A toy car's rear axle is driven 20 to 1 by a single-start nylon worm, lead 4.71 mm, 12.4 mm outside, flanks at 20° and crest 1.1 mm wide, whose axis crosses 20.3 mm from the axle's. The wheel we need sits on a hub with a centring ring of 20.8 mm, two opposite lugs 2.8 mm wide that reach 23 mm across, and flanges of 24.4 mm that stand 3.0 mm apart; the nearest frame block is 22.5 mm from the axle. The stalled motor gives 6.7 mN m at the axle, it runs dry at about 48 rpm, and 30,000 are wanted a year.

One start and 20 to 1 call for 20 teeth, and a lead of 4.71 mm is module 1.5. The tips come to 33 mm across, well clear of the frame. Acetal runs dry against nylon with low friction, and it moulds accurately.

The tooth force is 6.7 / 15 = 0.45 N. That is small enough for straight teeth, which touch a worm only near a point but leave the mould without twisting. They are thinned by 0.2 mm for backlash, and 5 mm wide.

Inside, a bore of 21 mm runs on the ring, and two 3 mm notches pass the torque to the lugs. The 0.2 mm of play lets the hub swell in damp air. Recesses of 24.6 mm on both sides leave a web of 2.5 mm between the flanges. With 0.5 mm to spare, the hub can be tightened without squeezing the gear.

The model, in CadQuery:

```python
"""Gear."""

from math import acos, cos, pi, radians, sin, tan
import cadquery as cq

HUB_D = 24.4
MODULE, TEETH, PRESSURE_ANGLE = 1.5, 20, 20
GEAR_W, GEAR_WEB, GEAR_BORE = 5, 2.5, 21
GEAR_PLAY = 0.2  # on the hub's ring, lugs and flanges, which swell in damp air
DEDENDUM = 1.15
GEAR_LUG = 3  # width of the notches that key the gear to its hub
BACKLASH = 0.2
LEAD = pi * MODULE


def tooth():
    """An involute tooth along +x."""
    pitch = MODULE * TEETH / 2
    base, tip, root = pitch * cos(radians(PRESSURE_ANGLE)), pitch + MODULE, pitch - DEDENDUM * MODULE

    def involute(r):
        return tan(acos(base / r)) - acos(base / r)

    def flank(r, side):
        angle = (LEAD / 2 - BACKLASH) / (2 * pitch) + involute(pitch) - involute(max(r, base))
        return r * cos(angle), side * r * sin(angle)

    radii = [base + (tip - base) * k / 4 for k in range(5)]
    return (
        cq.Workplane("XY")
        .moveTo(*flank(root - 0.3, 1))
        .lineTo(*flank(base, 1))
        .spline([flank(r, 1) for r in radii[1:]], includeCurrent=True)
        .threePointArc((tip, 0), flank(tip, -1))
        .spline([flank(r, -1) for r in radii[-2::-1]], includeCurrent=True)
        .lineTo(*flank(root - 0.3, -1))
        .close()
        .extrude(GEAR_W / 2, both=True)
    )


one_tooth = tooth().val()
teeth = (
    cq.Workplane("XY")
    .polarArray(0, 0, 360, TEETH)
    .eachpoint(lambda loc: one_tooth.moved(loc))
)
recess = (
    cq.Workplane("XY")
    .workplane(offset=GEAR_WEB / 2)
    .circle((HUB_D + GEAR_PLAY) / 2)
    .extrude(GEAR_W)
)

gear = (
    cq.Workplane("XY")
    .circle(MODULE * (TEETH / 2 - DEDENDUM))
    .circle(GEAR_BORE / 2)
    .extrude(GEAR_W / 2, both=True)
    .union(teeth)
    .cut(cq.Workplane("XY").box(GEAR_LUG, GEAR_BORE + 2 + GEAR_PLAY, GEAR_W))
    .cut(recess)
    .cut(recess.mirror("XY"))
)

result = gear
```
